A roller scrubs the floor inside a hood, and water must not run out past the roller's ends. This part closes the gap to the floor at one end of the hood. Take x from the roller's axis toward the rear, and heights from the floor.

- A flat aluminium end plate stands there. Its lower edge is 7 mm up, and rises to 16 mm between x −31 and −49.
- On the plate's inner face a bearing housing comes down to 18 mm.
- A front flap, 2 mm thick with its middle at x −43.75, ends 2.5 mm from the plate; another seal carries on from x 36.
- It drags on hard floor, in water with neutral detergent, and rides over small grit.
- Each robot needs two, so 2,000 a year.

What is missing is a flexible strip between plate and floor. A plain rectangle of EPDM does it, cut to length from an extruded profile; EPDM stands up to water and detergent, and a straight profile needs only a simple die.

It is 16 mm high. It touches the floor, stays 2 mm under the bearing housing, and overlaps the plate by 9 mm along most of its length, which is enough to bond it without screws. The 7 mm below the plate is free to bend over grit.

At 2 mm thick it leaves 0.5 mm to the end of the front flap, so neither drags on the other. It is 80.5 mm long, from x −45 to 35.5: in front it covers the flap's end, and behind it stops 0.5 mm short of the next seal. Having no handed features, it fits both ends of the hood.

The model, in FreeCAD:

```python
"""Side blade. Bonded inside an end plate, beside the roller.

Here x runs inward from the plate's inner face, y along the blade from its middle, and z up from the floor.
SIDE_X, the ends of this blade, is counted toward the rear from a datum 33 behind the roller's axis.
"""

import FreeCAD as App
import Part
from FreeCAD import Vector

FLAP = (2, 18)

SIDE_X = (-78, 2.5)
SIDE_H = 16
SIDE_HALF = (SIDE_X[1] - SIDE_X[0]) / 2

result = Part.makeBox(FLAP[0], 2 * SIDE_HALF, SIDE_H, Vector(0, -SIDE_HALF, 0))
Part.show(result)
```
